Wanted: the front half of the outer skin of a hospital robot, 200 a year. It closes the body round four locker doors and carries the screen.

Heights are from the floor; y runs from the body's middle, negative to the front.

- Outline, shared with doors and decks: front crowned at R1300 and standing at y = -252; corners R90; sides R3000, about 245 mm from the middle at y = 0, where the rear half meets it.
- Below, a light band ends at 286 mm. Above, a flat deck lies with its top at 1,072, its edge 10.5 mm inside the outline.
- The shut doors fill 305 to 891 mm and wrap round both sides to y = -130, with R43 corners.
- The screen's back, 218 x 116 mm, passes through at a height of 984. Its four screws, for 3.4 mm holes, stand at x = ±120, heights 950 and 1,015.
- Held by six ABS blocks glued to its inside: two low on the sides take a screw each, four at the top a peg each. Eight tongues glued along the seam guide the rear half.
- Wiped daily with disinfectant, and leaned on by hand.

A skin nearly 800 mm high at 200 a year does not pay for an injection mould. I form it from 6 mm white ABS sheet over a male tool and rout the openings afterwards. The sheet thins as it is drawn 252 mm deep: clamped 100 mm outside the tool all round, 0.68 m² of it becomes 1.33 m², which leaves 3.1 mm on average for the 3 mm drawn. It is blown into a bubble first, so that it thins evenly.

The sides must release from the tool. Their arcs are centred 65 mm past the seam, so the skin still leans by 65 / 3000, or 1.2 degrees, at its open edge.

The door opening runs from 303 to 893 mm and back to y = -128, with R45 corners, which leaves 2 mm round the doors. Under it only a strip of 16.7 mm remains, so the shell is limp there until it is mounted. A bevel runs over the doors and fades down the jambs.

At the top the skin turns in at 45 degrees to meet the deck's edge. The lower edge stops 0.3 mm short of the light band. The seam stops 0.3 mm short of y = 0, and so does the rear half's, which leaves 0.6 mm between them. The screen's window is 220 x 123 mm. The only screw holes are the screen's four.

The model, in FreeCAD:

```python
"""Front shell."""

import math
import FreeCAD as App
import Part
from FreeCAD import Vector

HALF_W, HALF_D = 246, 252
FRONT_R, SIDE_R, CORNER_R = 1300, 3000, 90
SIDE_LEAN = 65  # each side's centre lies past the seam, which gives the half shells their draft
WALL = 3
SHELL_Z = 286
TOP_Z = 1072
RIM = 6
SEAM_GAP = 0.3
OPENING_Z, JAMB_Y, OPENING_R, BEVEL = (303, 893), -128, 45, 10
WINDOW_W, WINDOW_Z, WINDOW_SCREW_X, WINDOW_SCREW_Z = 220, (922, 1045), 120, (950, 1015)
CLEAR = {2: 2.2, 2.5: 2.8, 3: 3.4, 4: 4.5, 5: 5.5, 6: 6.6, 8: 9}  # clearance holes


def heading(a, b):
    return math.degrees(math.atan2(b[1] - a[1], b[0] - a[0]))


def crossing(a, ra, b, rb, side):
    """Where the circles about a and b meet, to the left (1) or right (-1) of the line from a to b."""
    d = math.dist(a, b)
    turn = math.radians(heading(a, b)) + side * math.acos((ra**2 + d**2 - rb**2) / (2 * ra * d))
    return a[0] + ra * math.cos(turn), a[1] + ra * math.sin(turn)


FRONT_C, SIDE_C = (0, FRONT_R - HALF_D), (HALF_W - SIDE_R, SIDE_LEAN)
CORNER_C = crossing(FRONT_C, FRONT_R - CORNER_R, SIDE_C, SIDE_R - CORNER_R, 1)
CORNER_FROM, CORNER_TO = heading(FRONT_C, CORNER_C), heading(SIDE_C, CORNER_C)


def half_arcs(grow, past):
    """The outline's arcs from the nose to the right end: centre, radius, first and last angle."""
    end = math.degrees(math.asin((past - SIDE_LEAN) / (SIDE_R + grow)))
    return [
        (FRONT_C, FRONT_R + grow, -90, CORNER_FROM),
        (CORNER_C, CORNER_R + grow, CORNER_FROM, CORNER_TO),
        (SIDE_C, SIDE_R + grow, CORNER_TO, end),
    ]


def plan(grow, past):
    """The front half of the body's outline, grown outward and run on so far beyond the seam."""
    up = Vector(0, 0, 1)
    front, corner, side = half_arcs(grow, past)
    seam = SIDE_C[0] + math.sqrt((SIDE_R + grow) ** 2 - (SIDE_LEAN - past) ** 2)
    edges = [Part.makeCircle(front[1], Vector(*FRONT_C, 0), up, -180 - CORNER_FROM, CORNER_FROM)]
    for c, r, a0, a1 in (corner, side):
        edges.append(Part.makeCircle(r, Vector(c[0], c[1], 0), up, a0, a1))
    edges.append(Part.makeLine(Vector(seam, past, 0), Vector(-seam, past, 0)))
    for c, r, a0, a1 in (side, corner):
        edges.append(Part.makeCircle(r, Vector(-c[0], c[1], 0), up, 180 - a1, 180 - a0))
    return Part.Face(Part.Wire(edges))


def slab(corner, size, r, axis):
    """A block with round corners, along an axis."""
    box = Part.makeBox(*size, corner)
    return box.makeFillet(r, [e for e in box.Edges if abs(e.tangentAt(e.FirstParameter).dot(axis)) > 0.99])


def window_screws():
    """Places on the inside of the front, each with its outward direction."""
    r = FRONT_R - WALL - 0.02
    places = []
    for x in (-WINDOW_SCREW_X, WINDOW_SCREW_X):
        out = Vector(x / r, -math.sqrt(1 - (x / r) ** 2), 0)
        for z in WINDOW_SCREW_Z:
            places.append((Vector(*FRONT_C, z) + out * r, out))
    return places


def half_body(grow, z0, z1, past=0):
    """The front half of the white body between two heights, grown outward, with the slope of its top rim."""
    knee = TOP_Z - RIM + grow * math.tan(math.radians(22.5))

    def arcs_at(shape, z):
        return [e for e in shape.Edges if isinstance(e.Curve, Part.Circle) and abs(e.CenterOfMass.z - z) < 0.1]

    body = plan(grow, 40).translated(Vector(0, 0, z0)).extrude(Vector(0, 0, z1 - z0))
    body = body.makeChamfer(z1 - knee, arcs_at(body, z1))
    body = body.makeFillet(8 + grow, arcs_at(body, knee))
    return body.common(Part.makeBox(600, 300 + past, 1200, Vector(-300, -300, 0)))


def side_x(y):
    """How far out the front half of the body stands at y."""
    for centre, r, limit in ((SIDE_C, SIDE_R, CORNER_TO), (CORNER_C, CORNER_R, CORNER_FROM), (FRONT_C, FRONT_R, -90)):
        if y - centre[1] >= r * math.sin(math.radians(limit)):
            return centre[0] + math.sqrt(r**2 - (y - centre[1]) ** 2)


def rim_at(arcs, s, z):
    """The point at a distance along the outline from the nose."""
    for c, r, a0, a1 in arcs:
        length = r * math.radians(a1 - a0)
        if s <= length:
            a = math.radians(a0) + s / r
            return Vector(c[0] + r * math.cos(a), c[1] + r * math.sin(a), z)
        s -= length


def door_bevel(grow):
    """The groove whose outer flank is the bevel over the doors; it runs round their corners and fades down the jambs."""
    rim, top, r = half_arcs(0, 40), OPENING_Z[1] + BEVEL, OPENING_R + BEVEL - 2
    y0, y1 = JAMB_Y + 2 - r, JAMB_Y + 2
    half = sum(radius * math.radians(a1 - a0) for _, radius, a0, a1 in rim)
    brow = [p for p in (rim_at(rim, half * k / 70, top) for k in range(61)) if p.y < y0 - 4]
    side = [(y0 + r * math.sin(a), top - r + r * math.cos(a)) for a in (math.radians(7.5 * k) for k in range(13))]
    side += [(y1 - k * k / 30, top - r - 7 * k) for k in range(1, 13)]
    right = brow + [Vector(side_x(y), y, z) for y, z in side]
    path = [Vector(-p.x, p.y, p.z) for p in right[:0:-1]] + right
    lean, sections = grow * math.tan(math.atan(0.5) / 2), []
    for k, p in enumerate(path):
        run = (path[min(k + 1, len(path) - 1)] - path[max(k - 1, 0)]).normalize()
        turn = heading(CORNER_C, (abs(p.x), p.y))
        centre = FRONT_C if turn < CORNER_FROM else CORNER_C if turn < CORNER_TO else SIDE_C
        out = Vector(p.x - math.copysign(1, p.x) * centre[0], p.y - centre[1], 0).normalize()
        down = run.cross(out).normalize()
        points = [p + down * u + out * (w + grow) for u, w in ((lean - 4, 2), (lean + 13, -6.5), (17, -6.5), (34, 2))]
        sections.append(Part.makePolygon(points + points[:1]))
    sections = sections[::2] if len(sections) % 4 == 1 else sections[1::2]
    return Part.makeLoft(sections, True, False, False, 8)


def door_field():
    """The room of the four doors, seen from the side."""
    return slab(Vector(-300, JAMB_Y - 300, OPENING_Z[0]), (600, 300, OPENING_Z[1] - OPENING_Z[0]), OPENING_R, Vector(1, 0, 0))


def head_window():
    return slab(Vector(-WINDOW_W / 2, -270, WINDOW_Z[0]), (WINDOW_W, 50, WINDOW_Z[1] - WINDOW_Z[0]), 5, Vector(0, 1, 0))


shell = half_body(0, SHELL_Z + SEAM_GAP, TOP_Z, -SEAM_GAP).cut(door_bevel(0))
shell = shell.cut(half_body(-WALL, SHELL_Z - 5, TOP_Z + 2).cut(door_bevel(-WALL)))
shell = shell.cut(door_field()).cut(head_window())
for at, out in window_screws():
    shell = shell.cut(Part.makeCylinder(CLEAR[3] / 2, 6, at - out, out))

result = shell
Part.show(result)
```
